- Job: the outboard plate of a tower that carries one side of a firefighting robot's boom. A second plate stands 190 mm inboard; pins pass through both.
- Datum: boom pin axis, x to the rear, z up.
- Pins, all 40 mm: boom (0, 0), levelling link (50, 290), lift cylinder foot (-125, -335). Each has a retaining plate on the outer face, with an M10 bolt 50 mm below the pin.
- An 8 mm folded web joins the two plates. Its rear face runs through (150, 185), (170, -228), (149, -355) and (-175, -577).
- On the left tower a hose guard bolts on outside with two M12 at (0, 365) and (85, 365).
- A lifting shackle with a pin of up to 45 mm goes in above the guard.
- Loads: 35 kN at the cylinder foot; 17 kN at the shackle.
- Outdoors, wet, gritty. 60 a year.

Everything here lies in one plane, so I cut the plate by laser from 15 mm S355. The cylinder's 35 kN bears on 40 × 15 mm, or 58 MPa. The pin holes are reamed in line with the inboard plate after welding, since a pin through two separately finished holes would bind.

The rear and lower edges follow the web 10 mm outside it, which leaves a land for the fillet weld. The front edge runs from below the cylinder's foot up past the link pin, so all three pins sit in one continuous plate.

Above the link pin it narrows to a head with a 52 mm shackle eye. At the narrowest place about 29 mm of plate remains beside the eye: 17,000 / (2 × 29 × 15) = 20 MPa. The retaining and guard bolts screw into tapped holes in the plate itself, so nobody has to reach a nut between the plates.

The model, in CadQuery:

```python
"""Outer tower, drawn flat: x to the rear, y up (the brief's z), thickness along z.
The boom pin, the brief's datum, lies at (1000, 1305) here."""

import cadquery as cq

PIN_D = 40
KEEPER_REACH = 50
TOWER_T = 15
TOWER_BACK = [(1126, 1664, 60), (1160, 1492, 60), (1180, 1076, 60), (1158, 944, 40)]
TOWER_OUTER = [(810, 706, 15), (718, 852, 20), (784, 1029, 60), (891, 1654, 30), (951, 1690, 20), (975, 1850, 40), (1075, 1825, 45), *TOWER_BACK]
LIFTING_EYE = (1020, 1780)
BOOM_PIVOT = (1000, 1305)
LINK_STEP = (50, 290)
LIFT_FOOT = (875, 970)
HOSE_GUARD_BOLTS = [(x, 1670) for x in (1000, 1085)]


def plate(points, thickness):
    """A plate with a closed outline; a third number rounds that corner."""
    body = cq.Workplane("XY").polyline([p[:2] for p in points]).close().extrude(thickness)
    for x, y, *radius in points:
        if radius:
            corner = cq.selectors.NearestToPointSelector((x, y, thickness / 2))
            body = body.edges(corner).fillet(radius[0])
    return body


def plus(a, b):
    return a[0] + b[0], a[1] + b[1]


LINK_PIVOT = plus(BOOM_PIVOT, LINK_STEP)
PINS = [BOOM_PIVOT, LINK_PIVOT, LIFT_FOOT]

# Each reamed pin hole has a hole for its keeper's bolt below it.
holes = (
    cq.Workplane("XY")
    .pushPoints(PINS).circle(PIN_D / 2)
    .extrude(TOWER_T)
    .pushPoints([plus(pin, (0, -KEEPER_REACH)) for pin in PINS]).circle(10 / 2)
    .extrude(TOWER_T)
    .pushPoints([LIFTING_EYE]).circle(52 / 2)
    .extrude(TOWER_T)
    .pushPoints(HOSE_GUARD_BOLTS).circle(12 / 2)
    .extrude(TOWER_T)
)

result = plate(TOWER_OUTER, TOWER_T).cut(holes)
```
